A driverless concrete machine needs a side wall for its frame, which also seats the removable hood. Datum: floor under the rear axle; x outward, y rearward, z up.

- Joins a side tube (outer face x 336, y −682 to −100, z 375 to 425) and a front rail (outer face x 190, z 500 to 530, ending at y −672).
- Holds a 70 mm shaft boss along x at y −50, z 412, which brings 3.5 kN fore and aft.
- The 16 kg hood hangs outside, inner face x 343, lower edge z 450. Two feet, 27.4 long, rest at z 453, y −590 and 60. M6 screws come from outside at (y, z) −662, 500; −662, 525; −245, 475. It must find its place when lowered.
- The front tyre, 560 × 86, steers up to 35° about x 360, y −1050, with its plane 80 outboard and its axle at z 280. The axle beam also rocks 8° each way about x 0, z 415, which lifts the tyre by about 60.
- Splashed with slurry; 60 a year.

One wall has to meet the wide side tube and the narrow front rail, and leave the tyre its swing. I cut it from 4 mm S235 and fold it: straight at x 340 back from y −690, then tapering in to x 194. The lower edge rises to z 425 along the taper.

The boss hole is 70.3 mm. With a straight lower edge only 1.9 mm would remain under it, so the edge dips 13 mm there and leaves 14.9. On 4 mm of wall the boss bears at 3,500 / (70 × 4) = 12.5 MPa.

Two notches seat the hood's feet. They are 40 mm wide at the mouth and 28 at the bottom, so they centre a 27.4 mm foot within 0.3 each side. The screw tabs end in 30 mm lips that lean in by 25° and lead the hood down. Their 8.7 mm holes take clinch nuts, so nobody has to reach inside. The wall is welded in and powder coated.

The part in FreeCAD (millimetres):

```python
"""Skirt near."""

import math
import FreeCAD as App
import Part
from FreeCAD import Vector


def sin(angle):
    return math.sin(math.radians(angle))


def cos(angle):
    return math.cos(math.radians(angle))


def tan(angle):
    return math.tan(math.radians(angle))


CLINCH = {4: (5.4, 7.9, 2), 5: (6.4, 8.7, 2), 6: (8.7, 11, 4)}  # self-clinching nuts: hole, body, height
FRAME_X, FRAME_Z, SKIRT_T, SKIRT_TOP, SKIRT_END = 340, 375, 4, 460, 230
CREASE_Y, NOSE_Y, NOSE_Z, SKIRT_START = -690, -860, 425, -1000
SKIRT_LOBE = (50, 25, 13)  # under the lift shaft: half widths and depth
SKIRT_LIP, SKIRT_LIP_ANGLE = 30, 25  # the screw tabs lean in at the top and guide the hood down
TRAY_X = 190
TRAY_Z = 530
SHAFT_Y = -50
SHAFT_Z = 412
SHAFT_BOSS_D = 70
SHAFT_BOSS_HOLE = SHAFT_BOSS_D + 0.3
HOOD_Z = 450
HOOD_SCREWS = [(-662, 500), (-662, 525), (-245, 475)]
REST_Y = (-590, 60)
REST_NOTCH = (28, 40, 7)
X = Vector(1, 0, 0)


def holes(places, d, depth):
    """Holes that go in along -x from each place."""
    return [Part.makeCylinder(d / 2, depth, place - X * depth, X) for place in places]


def folded(facets, bends, t, inside):
    """Sheet metal under the named outside facets, joined by bends."""
    radius = t
    facets = {name: [Vector(p) for p in points] for name, points in facets.items()}
    normal = {}
    for name, points in facets.items():
        n = sum((a.cross(b) for a, b in zip(points, points[1:] + points[:1])), Vector()).normalize()
        if n.dot(points[0] - Vector(inside)) < 0:
            n, facets[name] = n * -1, points[::-1]
        normal[name] = n
    solids, rims = [], {}

    def on(name, point):
        return any((point - corner).Length < 0.01 for corner in facets[name])

    for name, points in facets.items():
        n, lines = normal[name], []
        for a, b in zip(points, points[1:] + points[:1]):
            way, setback = (b - a).normalize(), 0
            other = next((o for o in facets if o != name and on(o, a) and on(o, b)), None)
            if other is not None:
                angle = math.degrees(math.atan2(n.cross(normal[other]).dot(way), n.dot(normal[other])))
                setback = (radius + t * (angle > 0)) * tan(abs(angle) / 2)
                rims[name, other] = len(lines), angle
            lines.append((a + n.cross(way) * setback, way))
        outline = [p + u * ((q - p).cross(v).dot(n) / u.cross(v).dot(n)) for (p, u), (q, v) in zip(lines[-1:] + lines, lines)]
        rims[name] = list(zip(outline, outline[1:] + outline[:1]))
        solids.append(Part.Face(Part.makePolygon(outline + outline[:1])).extrude(n * -t))
    for name, other in bends:
        (k, angle), j, n = rims[name, other], rims[other, name][0], normal[name]
        a, b = rims[name][k]
        way = (b - a).normalize()
        end, start = ((p - a).dot(way) for p in rims[other][j])
        a, b = a + way * max(start, 0), a + way * min(end, (b - a).Length)
        if angle > 0:
            centre, axis = a - n * (radius + t), way
        else:
            centre, axis = a + n * radius, way * -1
        profile = Part.Face(Part.makePolygon([a, b, b - n * t, a - n * t, a]))
        solids.append(profile.revolve(centre, axis, abs(angle)))
    return solids[0].multiFuse(solids[1:]).removeSplitter()


def notch_outline():
    """The seat of a hood rest, from the skirt's upper edge."""
    foot, mouth, depth = REST_NOTCH
    return [(mouth / 2, 0), (foot / 2, -depth), (-foot / 2, -depth), (-mouth / 2, 0)]


def make_skirt_near():
    nose_x = TRAY_X + SKIRT_T
    y, z = HOOD_SCREWS[2]
    tab = [(y + 30, SKIRT_TOP), (y + 15, z + 15), (y - 15, z + 15), (y - 30, SKIRT_TOP)]
    front_tab = [(-625, SKIRT_TOP), (-645, 540), (-678, 540), (-678, SKIRT_TOP)]
    front_notch, rear_notch = ([(y + dy, SKIRT_TOP + dz) for dy, dz in notch_outline()] for y in REST_Y)
    wide, narrow, depth = SKIRT_LOBE
    lobe = [(FRAME_X, SHAFT_Y + y, FRAME_Z - z) for y, z in ((-wide, 0), (-narrow, depth), (narrow, depth), (wide, 0))]
    top = [(SKIRT_END, HOOD_Z - 4), (140, HOOD_Z - 4), (130, SKIRT_TOP), *rear_notch, *tab, *front_notch, *front_tab]
    crease = [(FRAME_X, CREASE_Y, SKIRT_TOP), (FRAME_X, CREASE_Y, FRAME_Z)]
    nose = [(nose_x, NOSE_Y, NOSE_Z), (nose_x, NOSE_Y, TRAY_Z)]
    facets = {
        "side": [(FRAME_X, SKIRT_END, FRAME_Z), *[(FRAME_X, y, z) for y, z in top], *crease, *lobe],
        "taper": [*crease, *nose],
        "nose": [*nose, (nose_x, SKIRT_START, TRAY_Z), (nose_x, SKIRT_START, NOSE_Z + 20)],
    }
    lean = Vector(-sin(SKIRT_LIP_ANGLE), 0, cos(SKIRT_LIP_ANGLE)) * SKIRT_LIP
    for name, outline in (("front lip", front_tab), ("rear lip", tab)):
        a, b = (Vector(FRAME_X, *point) for point in outline[1:3])
        facets[name] = [a, b, b + lean, a + lean]
    skirt = folded(facets, [("side", "taper"), ("taper", "nose"), ("side", "front lip"), ("side", "rear lip")], SKIRT_T, (0, -500, 450))
    cuts = holes([Vector(FRAME_X, SHAFT_Y, SHAFT_Z)], SHAFT_BOSS_HOLE, SKIRT_T)
    cuts += holes([Vector(FRAME_X, y, z) for y, z in HOOD_SCREWS], CLINCH[6][0], SKIRT_T)
    return skirt.cut(cuts)


result = make_skirt_near()
Part.show(result)
```
